When the dust bin of a round robot vacuum cleaner is in place, its rear should look like part of the body. This piece is that visible face. Datum: robot centre on the floor, y rearward, z up; mm.
- Continues the top shell: radius 161 at z 21, 160.2 near z 72, with a rounded shoulder of radius 11.
- The shell's opening is 217 wide and ends at z 69.3.
- Joined for life to the polycarbonate bin, whose rear wall has a radius of 155.5 at z 69. For the latch, that wall is open from z 40 to the rim, at least 32.6 wide.
- Latch button: 24 wide, z 50 to 61, slides down 3.
- The latch's hook, 16 wide, rises behind this face. Its back is at y 152.1, and it is pushed rearward as the bin goes in; guide it.
- Handled at every emptying; painted to match the shell.
- 100,000 a year.

Because the bin is polycarbonate, so is its face: the two weld together, and no screw shows. It is moulded with a wall of about 2.1 mm and then painted.

The outside repeats the shell's curve from z 21 to z 69. At 216.2 mm wide it leaves about 0.4 mm to the opening on each side, and 0.3 mm at the top.

Between this face and the bin lies a gap of about 3 to 4 mm. Eight upright ribs at x ±25, ±55, ±85 and ±102 bridge it, 1.0 mm thick at the face and about 0.9 mm at the bin. They are the weld's footing, and they stop the face from giving under a hand.

The button's window is 24.8 mm wide and runs from z 47 to 61.4, which is the button's size plus its 3 mm stroke. Its lower edge ends that stroke.

Two short ribs at x ±5, above the window, stand 0.1 mm behind the hook and keep it upright as the bin is pushed home.

A painted face needs thin ribs. Where they meet the 2.1 mm wall, all ten are 1.0 mm thick, which is 48% of it, and they taper toward their free ends. Above 50 to 60%, sink marks show through the paint: with ribs of a nominal 1.4 mm, the eight would be about 1.3 mm thick there and the two behind the hook nearly 1.6 mm, which is 64% and 75%.

The part in CadQuery (millimetres):

```python
"""Bin fascia. The bin's painted rear face, which continues the top shell."""

import math
import cadquery as cq

DRAFT = 0.6
HEIGHT, PANEL_R, DECK_Z = 75, 141, 71
SHELL_R = 161
SHELL_FOOT = 21
SHOULDER_R = 11
BAY_X = 108.4
BIN_X = 107.8
BIN_R = 155.5
BIN_TOP = 69
BIN_LATCH_Y = 150.5
BIN_LATCH_TRAVEL = 3
BUTTON = (12, 50, 61)
FASCIA_RIB_X = (25, 55, 85, 102)
HOOK_BACK = BIN_LATCH_Y + 1.6
HOOK_RIB_X = 5

SHELL_SECTION = [(0, SHELL_FOOT), (SHELL_R, SHELL_FOOT), (SHELL_R - 0.85, 72.6), (PANEL_R, HEIGHT - 0.1), (0, HEIGHT - 0.1)]


def turned(section):
    """A section drawn in (r, z), turned about the upright axis."""
    return cq.Workplane("XZ").polyline(section).close().revolve(360, (0, 0, 0), (0, 1, 0))


def shell_inside(inset):
    """The rear half's inner face."""
    section = [(0, 0), (SHELL_R - inset + 0.3, 0), (SHELL_R - inset - 0.8, DECK_Z), (0, DECK_Z)]
    return turned(section).edges("%CIRCLE").edges(">Z").fillet(SHOULDER_R - 3)


def bin_body(grow):
    """The bin's sides and round rear, which have their size at the rim and narrow downward."""
    x, r = BIN_X + grow, BIN_R + grow
    narrowing = BIN_TOP * math.tan(math.radians(DRAFT))
    sides = (
        cq.Workplane("XZ")
        .polyline([(narrowing - x, 0), (x - narrowing, 0), (x, BIN_TOP), (-x, BIN_TOP)])
        .close()
        .extrude(-SHELL_R)
    )
    return sides.intersect(cq.Workplane(obj=cq.Solid.makeCone(r - narrowing, r, BIN_TOP)))


shell = turned(SHELL_SECTION).edges("%CIRCLE").edges(">>Z[-2]").fillet(SHOULDER_R)
fascia = (
    cq.Workplane("XY", origin=(0, 100, 0))
    .box(2 * (BAY_X - 0.3), 70, BIN_TOP, centered=(True, False, False))
    .intersect(shell)
    .cut(shell_inside(2.1))
    .cut(bin_body(0.2))
)

# All ribs are 1.0 thick where they meet the wall, so that no sink marks show through the paint
rib_limit = shell_inside(1)
bin_space = bin_body(0)
for x in FASCIA_RIB_X:
    rib = (
        cq.Workplane("XZ", origin=(x, math.sqrt(SHELL_R**2 - x**2), (25 + 62) / 2))
        .rect(2 * 0.54, 62 - 25)
        .extrude(12, taper=0.8)
        .intersect(rib_limit)
        .cut(bin_space)
    )
    fascia = fascia.union(rib).union(rib.mirror("YZ"))

button_low, button_high = BUTTON[1] - BIN_LATCH_TRAVEL, BUTTON[2] + 0.4
button_hole = (
    cq.Workplane("XZ", origin=(0, 150, (button_low + button_high) / 2))
    .rect(2 * (BUTTON[0] + 0.4), button_high - button_low)
    .extrude(-20)
    .edges("|Y")
    .fillet(0.6)
)
fascia = fascia.cut(button_hole)

# guide the latch's hook from behind
hook_low, hook_high = BUTTON[2] + 2, BIN_TOP - 0.5
hook_length = SHELL_R - (HOOK_BACK + 0.1)
widening = hook_length * math.tan(math.radians(0.8))
hook_rib = (
    cq.Workplane("XZ", origin=(HOOK_RIB_X, SHELL_R, (hook_low + hook_high) / 2))
    .rect(2 * (0.42 + widening), hook_high - hook_low + 2 * widening)
    .extrude(hook_length, taper=0.8)
    .intersect(rib_limit)
)
fascia = fascia.union(hook_rib).union(hook_rib.mirror("YZ"))

result = fascia
```
